- In a robot's wrist, a 5 mm cable winds and unwinds like a clock spring as the joint turns ±125°. This part ties the cable down just after its plug, so that the plug feels none of it.
- It sits on the side of a motor's end bell: a flat strip 6 mm wide, the datum, with two M2 threads 18 mm apart, 4 mm deep.
- The cable leaves the plug square to that strip, 10.5 mm to one side of the line through the threads and midway between them. The plug's top is 7.5 mm above the strip.
- From 4 mm above the strip upward, everything must stay inside a fixed round opening of 30 mm. Its centre is 2 mm from the threads' line, on the cable's side.
- Sideways pull: some 10 N, 13 mm up.
- One per robot, 300 a year.

The cable stands off to one side of the only place to screw to, so the part is a foot with a post that leans over to it. Sintered PA12 gives that shape in one piece without tooling.

The foot is 23 x 6 x 3 mm and stays under the fixed opening. From it rises an 8 x 5.6 mm post. Above 8.5 mm, clear of the plug, a round column 8 mm across joins it, set 4.8 mm toward the cable. The column has a groove 0.8 mm deep, in which the cable lies along the post for 9.5 mm. A 2.5 mm cable tie goes round both.

The post's weakest section is just above the foot: 10 N x 10 mm / 35 mm³ = 2.9 MPa, little for nylon. The top ends 18 mm above the strip, which leaves room for the tie at 13 mm.

The model, in CadQuery:

```python
"""J6 cable grip. z = 0 lies on the end bell's side. The cable leaves its plug along the post, and is tied into the groove there."""

import cadquery as cq

CLEARANCE = {2: 2.4}
SIDE, BELL, SOCKET = 40, 6, (19, 8)

# holds the J6 cable to its motor; heights from the motor's axis
SCREWS = [(-9, 0), (9, 0)]
SCREW = 2
FOOT = 3
POST = 8
LOW = 28.5
HIGH = 38

HARNESS = dict(J6=5)  # diameter
CAP_FLANGE = 3

GRIP_CABLE = -BELL / 2 - CAP_FLANGE - SOCKET[1] / 2 - 0.5  # the cable's place, from the grip's screws
GRIP_POST = (0, GRIP_CABLE + HARNESS["J6"] / 2 + POST / 2 - 0.8)

seat = SIDE / 2

foot = cq.Workplane("XY").box(23, BELL, FOOT, centered=(True, True, False)).edges("|Z").fillet(2.5)
post = cq.Workplane("XY").box(POST, BELL - 0.4, HIGH - seat - 1, centered=(True, True, False)).edges("|Z").fillet(2)
head = cq.Workplane("XY", origin=(0, 0, LOW - seat)).center(*GRIP_POST).circle(POST / 2).extrude(HIGH - LOW)
screw_holes = cq.Workplane("XY").pushPoints(SCREWS).circle(CLEARANCE[SCREW] / 2).extrude(FOOT)
cable = cq.Workplane("XY", origin=(0, GRIP_CABLE, LOW - seat)).circle(HARNESS["J6"] / 2).extrude(HIGH - LOW)

grip = foot.union(post).union(head).cut(screw_holes).cut(cable)

result = grip
```
